Overload protection in a small actuator gearbox relies on a gear that slips on its hub at 1.2 to 1.9 N m. The gear is driven at 3.5:1 by a 14-tooth pinion, module 1, 20°, shifted by +0.3 and 11 mm wide, 31.5 mm away; it runs on a 15.95 mm hub and is squeezed with 510 N between two bronze liners, 30 mm across and 1 mm thick, each backed by a steel plate 35 mm across and 1.8 mm thick. It turns at 857 rpm in grease, the stack should be short, and 5,000 are needed a year.

The ratio fixes 49 teeth, and the centre distance fixes their shift at -0.3. The load on them is light: 1.9 N m at 24.5 mm radius is 78 N. Wear on the rubbing faces matters more, so the wheel is 16MnCr5, hobbed and case-hardened, then ground in the bore and on both friction faces.

The rim is 8 mm wide, which keeps it within the 11 mm pinion. The web is only 3 mm, with a 2.5 mm recess on each side. Liner and plate together are 2.8 mm thick and sink almost wholly into it, so the stack is 5 mm shorter than on a flat disc.

The recesses are 37 mm across, 1 mm clear of the plates all round, and leave 4.4 mm of rim under the teeth. Their corners have 0.8 mm radii, against cracks in hardening. The 16 mm bore lets the wheel turn on its hub when it slips.

The part in FreeCAD (millimetres):

```python
"""Clutch wheel."""

import math

import FreeCAD as App
import Part
from FreeCAD import Vector

LEAD_IN = 0.5
CLUTCH_WHEEL = (1, 49, -0.3)
BACKLASH = 0.06  # on each gear, in modules
GEAR_RADIUS = 0.8  # in the corners of hardened gears
HUB_D = 16
PLATE_D = 35
WHEEL_W = 8
WHEEL_WEB = 3


def section(points):
    """Half the section of a round piece, from (diameter, z) corners."""
    corners = [Vector(d / 2, 0, z) for d, z in points]
    return Part.Face(Part.makePolygon(corners + corners[:1]))


def round_cutter(points):
    return section(points).revolve(Vector(0, 0, 0), Vector(0, 0, 1), 360)


def bore(d, z0, z1, lead=LEAD_IN):
    """A bore from z0 up to z1, with a lead-in at each end."""
    return round_cutter([(0, z0), (d + 2 * lead, z0), (d, z0 + lead),
                         (d, z1 - lead), (d + 2 * lead, z1), (0, z1)])


def gear_diameters(module, teeth, shift):
    """Tip and root diameter."""
    return module * (teeth + 2 * shift + 2), module * (teeth + 2 * shift - 2.5)


def gear_outline(module, teeth, shift):
    """Involute teeth of 20 degrees; the first stands on +X."""
    pressure = math.radians(20)
    tip, root = (d / 2 for d in gear_diameters(module, teeth, shift))
    base = module * teeth / 2 * math.cos(pressure)
    involute = lambda angle: math.tan(angle) - angle
    half = lambda r: (math.pi / 2 + 2 * shift * math.tan(pressure) - BACKLASH) / teeth + involute(pressure) - involute(math.acos(min(base / r, 1)))
    polar = lambda r, angle: Vector(r * math.cos(angle), r * math.sin(angle), 0)
    foot = root + 0.25 * module
    radii = [foot + (tip - foot) * k / 4 for k in range(5)]
    step = 2 * math.pi / teeth

    def spline(points):
        curve = Part.BSplineCurve()
        curve.interpolate(points)
        return curve.toShape()

    edges = []
    for k in range(teeth):
        a = k * step
        edges += [
            spline([polar(r, a - half(r)) for r in radii]),
            Part.Arc(polar(tip, a - half(tip)), polar(tip, a), polar(tip, a + half(tip))).toShape(),
            spline([polar(r, a + half(r)) for r in reversed(radii)]),
            Part.Arc(polar(foot, a + half(foot)), polar(root, a + step / 2), polar(foot, a + step - half(foot))).toShape(),
        ]
    return Part.Face(Part.Wire(edges))


WHEEL_RECESS_D, WHEEL_RECESS = PLATE_D + 2, (WHEEL_W - WHEEL_WEB) / 2

wheel = gear_outline(*CLUTCH_WHEEL).extrude(Vector(0, 0, WHEEL_W))
for z in (0, WHEEL_W):
    recess = Part.makeCylinder(WHEEL_RECESS_D / 2, 2 * WHEEL_RECESS, Vector(0, 0, z - WHEEL_RECESS))
    rims = [e for e in recess.Edges if isinstance(e.Curve, Part.Circle)]
    wheel = wheel.cut(recess.makeFillet(GEAR_RADIUS, rims))
wheel = wheel.cut(bore(HUB_D, WHEEL_RECESS, WHEEL_W - WHEEL_RECESS))

result = wheel
Part.show(result)
```
